- A moving axis in a laboratory instrument finds its home when this part interrupts a light barrier. Two axes use it; 600 a year.
- Datum: the nearer of two M3 threads in the moving block's flat face. The second lies 10 mm further from the sensor, in line with it.
- The sensor's slot opens 19 mm from the datum and its bottom is at 27 mm. It is 5 mm wide, and its middle plane lies 0.5 mm in front of the block's face.
- The block moves across that line. It may run up to 9 mm past the switching point, and the light must stay blocked all the way.
- No load but its own weight.

All this has to do is block light in the right place, so a flat strip is enough. In 1 mm sheet its middle lies 0.5 mm in front of the block's face, exactly in the slot's middle plane. That leaves 2 mm free on each side without a bend or a spacer.

The tip reaches 25 mm past the first hole: 6 mm into the slot, and 2 mm short of its bottom. The strip is 10 mm wide because the axis can run on by 9 mm; at the end of that the beam is still covered by 1 mm.

Two 3.4 mm holes, 10 mm apart, keep it from turning, which a single screw would not. Stainless 304 needs no coating that could flake into the sensor. It is laser-cut, with 1 mm corners, and tumbled to take off the burr.

The model, in OpenSCAD:

```openscad
// Flag. x runs from the tip in the sensor's slot toward the screws: the brief's datum is the hole at x = 25.
// z = 0 lies on the block's face.

$fn = 96;

LENGTH = 39;
WIDTH = 10;
THICKNESS = 1;
CORNER_R = 1;
SCREW_X = [25, 35];
CLEARANCE = 3.4;  // for an M3 screw


module rounded(us, vs, radius) {
    translate([us[0] + radius, vs[0] + radius])
        offset(r = radius)
            square([us[1] - us[0] - 2 * radius, vs[1] - vs[0] - 2 * radius]);
}


linear_extrude(THICKNESS)
    difference() {
        rounded([0, LENGTH], [-WIDTH / 2, WIDTH / 2], CORNER_R);
        for (x = SCREW_X)
            translate([x, 0])
                circle(d = CLEARANCE);
    }
```
